A server drive's handle is locked shut until a finger slides this part aside.

Datum: middle of the bezel's lower rear edge; y forward, z up (mm).

- Travel 1.7 toward +x, returned by a spring 2.6 across and 2.0 inside, along x at y = 9.1, z = 2.6, from x = 31 to 38.7.
- Housing: front wall y = 14.0 to 15.1, with an opening x = 31 to 37.1, z = 1.15 to 6.85, whose side edges end the travel. Inside, z = 1.15 to 4.1 is free, and behind the opening up to 6.85; elsewhere light pipes run above.
- Bezel face at y = 10.1 as far as x = 25; further right there is room back to y = 7.4.
- Handle: its end wall has its front face at y = 11.6 and ends at x = 14.9. It swings forward to open. Shutting, it comes from the front and must push the catch aside by itself.
- Pull on the catch: 50 N.
- Must be easy to find with a fingertip.
- 200,000 a year.

Sliding without grease and snapping back at every shutting suit acetal, moulded in one piece.

A flat bar, 2.55 mm thick, runs behind the housing's front wall and ends in a hook. The hook overlaps the handle's end wall by 1.1 mm, so the 1.7 mm stroke clears it by 0.6 mm. Its front is cut at 45°, and the shutting handle pushes it aside there.

The hook's root is 1.9 mm deep. With 50 N at the middle of the overlap, it bends at 50 × 1.55 / 1.53 = 51 MPa, against a yield of about 65 MPa. That margin is small and has to be tested. The sum also leaves out the root's inner corner, at x = 15.9, y = 11.9, which is pulled open by the load: if it were sharp, the stress would peak there well above 51 MPa, and acetal is sensitive to notches. The corner therefore has a radius of 0.5 mm. This begins at x = 15.4, where the hook bends at 50 × 1.05 / 1.53 = 34 MPa; a notch factor of about 1.8, as at the root of an equally stubby gear tooth, brings the peak to about 61 MPa, only just below the yield. On so short a hook that is an estimate, which the test has to cover too. The handle's end wall stops 1 mm short of the corner, and so 0.5 mm short of the radius.

The knob is 4.4 mm wide in the opening, widens to 5.7 mm outside and stands 3.5 mm out of the housing. A slot from below hollows it, which keeps the walls even and avoids sink marks. An arm reaches back beside the bezel's face and carries a spigot, 1.8 mm thick and 3.5 mm long, that guides the spring.

The model, in CadQuery:

```python
"""Button. It is pressed toward +x, which draws its hook out of the handle. The knob's flange clears the housing even when the button cocks."""

import cadquery as cq

housing_y = 15.1
slider_zs = (1.35, 3.9)
knob_xs, knob_top = (31, 35.4), 6.65
knob_plan = [(knob_xs[0], 11), (knob_xs[1], 11), (knob_xs[1], 15.7), (36.7, 16), (36.7, 16.8), (35, 18.6), (31.6, 18.6), (knob_xs[0], 15.3)]
slider_plan = [(13.8, 12.3), (13.8, 11.9), (15.9, 11.9), (15.9, 10.3), (29.4, 10.3), (29.4, 7.6), (knob_xs[0], 7.6), (knob_xs[0], 10.7),
               (knob_xs[1], 10.7), (knob_xs[1], 13.8), (15.3, 13.8)]
hook_r = 0.5  # in the hook's inner corner, which the handle's pull opens
spring_y = 9.1
spring_z = 2.6
spigot_d = 1.8
spigot_l = 3.5


def slab(outline, zs, taper=0):
    """An outline between two heights, which narrows upward by a taper angle."""
    return cq.Workplane("XY", origin=(0, 0, zs[0])).polyline(outline).close().extrude(zs[1] - zs[0], taper=taper)


def knob_hollow():
    outline = cq.Sketch().rect(1.8, 5).vertices().fillet(0.6)
    return (
        cq.Workplane("XY", origin=(sum(knob_xs) / 2, housing_y - 0.3, slider_zs[0]))
        .placeSketch(outline)
        .extrude(knob_top - slider_zs[0] - 1.3, taper=1)
    )


spigot = cq.Workplane("YZ", origin=(knob_xs[0], spring_y, spring_z)).circle(spigot_d / 2).extrude(spigot_l)

result = (
    slab(slider_plan, slider_zs)
    .edges(cq.NearestToPointSelector((*slider_plan[2], sum(slider_zs) / 2)))
    .fillet(hook_r)
    .union(slab(knob_plan, (slider_zs[0], spring_z)))
    .union(slab(knob_plan, (spring_z, knob_top), taper=1))
    .cut(knob_hollow())
    .union(spigot)
)
```
